Design the rib that stiffens the foot of a robot track's column. The column is a 350 mm square steel tube, standing at the centre of a foot plate 760 mm square and 25 mm thick. Measured from the column's centre, the floor anchors stand at 0 and 320 mm both ways. Two ribs stand on each column face, 120 mm either side of its middle, so one column takes eight and a track sixteen. We need 2,400 a year. If the arm runs into its stop, the foot sees a momentary overturning moment estimated at 65 kN m. The finished column is moved with slings at its foot, so give them something to pass through. Indoors, with oil mist.

The moment pulls on one row of anchors with about 65 / 0.64 = 102 kN, at 145 mm from the column's face. That is 14.7 kN m. The foot plate alone would see 14.7 × 10⁶ / (760 × 25² / 6) = 186 MPa, about four fifths of the yield of S235. Two ribs 12 mm thick and 420 mm tall, with 400 mm of that against the column, would see only 23 MPa there, even without the plate's help.

The rib runs 190 mm out and stops 15 mm short of the plate's edge, which leaves room for the weld to turn round its end. Both tips are 30 mm wide, because a feather edge would burn away in welding. The long edge slopes, since the bending falls toward the anchors.

The column is already fillet-welded to the foot plate when the ribs go on. A square inner corner would ride on that weld, and the rib wouldn't seat. So that corner is cut off at 45 degrees, 20 mm along each edge. Even a weld with 12 mm legs then stays 5 mm clear of the rib.

A 50 mm hole serves the sling, but not a bare one: the laser leaves sharp edges, which can cut a textile sling under load. Put a bow shackle through the hole and the sling through the shackle. Lift the column lying down, by the ribs on its upper face, with the sling pulling straight out from that face or leaning up to 45 degrees toward the column's head. That way up to 67 mm of plate lies outside the hole, so the shackle must be 95 mm long inside, which is the 8.5 t size. Straight up the column it is 200 mm, too far for the shackle, so a standing column must not be lifted by these holes. Outline and hole are laser-cut from flat plate in one pass, with no bending.

The model, in build123d:

```python
"""Foot gusset, lying flat. The origin is where column and foot plate meet, at its cut-off inner corner; X runs out from the column's face, and Y up the column."""

from collections import defaultdict
from dataclasses import dataclass
from build123d import *

Z = Vector(0, 0, 1)
PITCH = {3: 0.5, 4: 0.7, 5: 0.8, 6: 1, 8: 1.25, 10: 1.5, 12: 1.75, 14: 1.5, 16: 2, 20: 2.5}  # coarse threads, but for M14, which is fine
ON_BASE = (Align.CENTER, Align.CENTER, Align.MIN)


@dataclass(frozen=True)
class Drilling:
    kind: str  # drill, tap, ream, or seat (a flat-bottomed counterbore)
    at: Vector
    way: Vector
    d: float
    depth: float
    through: bool = False
    fine: float = 0  # the pitch of a fine thread

    @property
    def pitch(self):
        return self.fine or PITCH[self.d]


def outline(points, radius=0, plane=Plane.XY):
    with BuildSketch(plane) as sketch:
        turn = sum(a[0] * b[1] - b[0] * a[1] for a, b in zip(points, [*points[1:], points[0]]))
        Polygon(*(points if turn > 0 else points[::-1]), align=None)
        if radius:
            fillet(sketch.vertices(), radius)
    return sketch.sketch


def prism(points, z0, z1, radius=0, plane=Plane.XY, mode=Mode.ADD):
    return extrude(outline(points, radius, plane.offset(z0)), z1 - z0, dir=plane.z_dir, mode=mode)


def drill(holes):
    sizes = defaultdict(list)
    for h in holes:
        mouth = Plane(h.at - h.way, z_dir=h.way)
        sizes[h.d, h.depth + 1 + h.through].append(mouth)
        if h.kind == "tap" and not h.through:
            sizes[h.d - h.pitch, h.depth + 1 + 2 * h.pitch].append(mouth)
    for (d, depth), mouths in sizes.items():
        with Locations(*mouths):
            Cylinder(d / 2, depth, align=ON_BASE, mode=Mode.SUBTRACT)


FOOT_GUSSET, GUSSET_PLATE = [(20, 0), (190, 0), (190, 30), (30, 420), (0, 420), (0, 20)], 12  # the cut corner clears the column's weld
FOOT_GUSSET_HOLES = [Drilling("drill", Vector(65, 110, GUSSET_PLATE), -Z, 50, GUSSET_PLATE, True)]  # for the slings' shackles
points = FOOT_GUSSET
thickness = GUSSET_PLATE
radius = 0
holes = FOOT_GUSSET_HOLES

with BuildPart() as part:
    prism(points, 0, thickness, radius)
    drill(holes)

result = part.part
```
